A detergent tank 92 mm wide, 68 mm deep and 184 mm tall stands on ribs, 3 mm clear of the flat back wall of a pressure washer, and needs something to keep it there when the machine is tilted and wheeled over steps. The user must be able to lift the tank straight up and out with one hand; full, it weighs 12 N, and jolts push it away from the wall with up to 40 N. The wall offers two bosses for 4.2 mm screws, 60 mm to each side of the tank's centre line and 122 mm above its base, outdoors and in reach of detergent, and 60,000 machines are built a year.

The ribs carry the weight, so this piece only has to stop the tank from tipping outward. A strap round three sides does that and leaves the way up free.

It is PP, which detergent doesn't attack, with a 2.5 mm wall. It is 86 mm high at the machine and tapers to about 73 mm at the outer face. That height guides the tank as it is lowered and keeps it from rocking.

Inside, the strap clears the tank by 3 mm a side near the wall and by 1 mm at the outer end. The tank drops in easily and still has little room to rattle. The same taper is the draft for a mould that opens straight away from the wall.

Two ears, 3 mm thick and 40 mm high, lie flat on the wall and take the screws. At 40 N each screw sees about 20 N, or up to about 50 N if the ear pries on its outer edge. Nothing crosses behind the tank, so its 3 mm gap to the wall stays open.

The part in OpenSCAD (millimetres):

```openscad
/*
Tank holder, drawn in the washer's coordinates, with z up and y pointing away from the wall.

The wall's face is at y = 88, and the middle of the tank's base at (46, 125, 272).
*/

$fn = 96;
eps = 0.01;

WALL = 2.5;
SCREW = 4.2;
BACK_Y = 88;
TANK_AT = [46, 125, 272];
TANK_SIZE = [92, 68, 184];
BAND_Z = 394;
BAND_HEIGHT = 84;
BAND_SCREWS = [[-60, 0], [60, 0]];

low = BAND_Z - BAND_HEIGHT / 2;
high = BAND_Z + BAND_HEIGHT / 2;

module band_outline(t) {
    w = TANK_SIZE.x;
    d = TANK_SIZE.y;
    x = TANK_AT.x;
    // The inner form reaches just past the wall's face, to open the band's back.
    back_y = BACK_Y - t - (t > 0 ? eps : 0);
    offset(delta = -t)
        polygon([
            [x - w / 2 - 5.5, back_y],
            [x + w / 2 + 5.5, back_y],
            [x + w / 2 + 3.5, TANK_AT.y + d / 2 + 3.5],
            [x - w / 2 - 3.5, TANK_AT.y + d / 2 + 3.5],
        ]);
}

module band_form(t) {
    r = 10 - t;
    translate([0, 0, BAND_Z - 60])
        linear_extrude(120)
            // Round the front corners and keep the back ones sharp.
            hull() {
                offset(r = r) offset(delta = -r) band_outline(t);
                intersection() {
                    band_outline(t);
                    translate([TANK_AT.x - 100, BACK_Y - 1]) square([200, 2]);
                }
            }
}

// Drawn on the wall's face, with z pointing into the wall.
module back() {
    translate([TANK_AT.x, BACK_Y, BAND_Z]) rotate([90, 0, 0]) children();
}

module plate() {
    back()
        translate([0, 0, -3])
            linear_extrude(3)
                offset(r = 5) offset(delta = -5)
                    square([2 * (60 + 7), 40], center = true);
}

module screw_holes() {
    back()
        for (p = BAND_SCREWS)
            translate([p.x, p.y, -4])
                cylinder(d = SCREW + 0.4, h = 4 + eps);
}

module side_profile() {
    translate([-50, 0, 0])
        rotate([90, 0, 90])
            linear_extrude(200)
                polygon([
                    [BACK_Y, low - 6],
                    [170, low + 6],
                    [170, high - 6],
                    [BACK_Y, high - 4],
                ]);
}

module holder() {
    intersection() {
        difference() {
            union() {
                band_form(0);
                plate();
            }
            band_form(WALL);
            screw_holes();
        }
        side_profile();
    }
}

holder();
```
